When a locking clamp is released, something must pull its jaw open and keep the linkage pressed together. The pull acts between a 2.5 mm square lug on the frame and a 3.8 mm hole in a 2.5 mm web of the jaw; the distance from hook to hook is 42 mm with the jaws shut and never less than 29 mm. It should stay between 2 and 20 N, inside a channel 6.4 mm wide, for 100,000 clamps a year.

An extension spring fits the long, narrow space. With 0.6 mm spring wire, 4.6 mm outside diameter and 20 coils, the rate is 80,000 × 0.6⁴ / (8 × 4³ × 20) = 1.0 N/mm.

A free length of 27 mm keeps the spring stretched everywhere. It pulls 2 N at 29 mm and 15 N at 42 mm. The wire of the coils then sees 8 × 15 × 4 / (π × 0.6³) = 710 MPa in shear, modest for spring wire. The hooks are worked harder: each leg stands 2 mm off the line of pull and is bent to 32 × 15 × 2 / (π × 0.6³) = 1,410 MPa, which the curve of the hook and the plain tension raise to about 1,650 MPa. With three quarters of the tensile strength allowed there, the wire needs at least 2,200 MPa, so it must be music wire, which has about 2,400 MPa at this size.

The outside diameter leaves 0.9 mm to each side of the channel. Both ends run out in a straight leg and a half-round hook, 3.4 mm wide inside, which goes over the lug and round the web. A straight tip of 1.5 mm on each hook keeps it from slipping off when the pull is low.

The part in FreeCAD (millimetres):

```python
"""Spring. As fitted, along z from hook to hook."""

import FreeCAD as App
import Part
from FreeCAD import Vector

SPRING_HOLE = Vector(0.1, -13.5, 0)
WIRE, SPRING_D, COILS = 0.6, 4.6, 20
LUG_HOOK = Vector(38.6, 5.7, 0)
JAW_HOOK = SPRING_HOLE + (LUG_HOOK - SPRING_HOLE).normalize()
SPRING_L = (LUG_HOOK - JAW_HOOK).Length
FRONT_LEG, REAR_LEG, HOOK_TIP = 7.5, 6, 1.5

r, length = (SPRING_D - WIRE) / 2, SPRING_L - FRONT_LEG - REAR_LEG
helix = Part.makeHelix(length / (COILS - 1 / 6), length, r)
helix.rotate(Vector(0, 0, 0), Vector(0, 0, 1), 30)
helix.translate(Vector(0, 0, FRONT_LEG))
coil = helix.Edges[0]

wire = [coil]
for end, way, z in (
    (coil.FirstParameter, -1, SPRING_D / 2),
    (coil.LastParameter, 1, SPRING_L - SPRING_D / 2),
):
    start = coil.valueAt(end)
    leg_start = Vector(r, 0, start.z + way * 2 * WIRE)
    leg_end, hook_end = Vector(r, 0, z), Vector(-r, 0, z)
    tip_end = Vector(-r, 0, z - way * HOOK_TIP)
    turn = Part.BSplineCurve()
    turn.interpolate(
        Points=[start, leg_start],
        InitialTangent=coil.tangentAt(end) * way,
        FinalTangent=Vector(0, 0, way),
    )
    leg = Part.LineSegment(leg_start, leg_end)
    hook = Part.Arc(leg_end, Vector(0, 0, z + way * r), hook_end)
    tip = Part.LineSegment(hook_end, tip_end)
    wire = wire[::-1] + [curve.toShape() for curve in (turn, leg, hook, tip)]

profile = Part.Wire(Part.makeCircle(WIRE / 2, tip_end))
result = Part.Wire(wire).makePipeShell([profile], True, False)
Part.show(result)
```
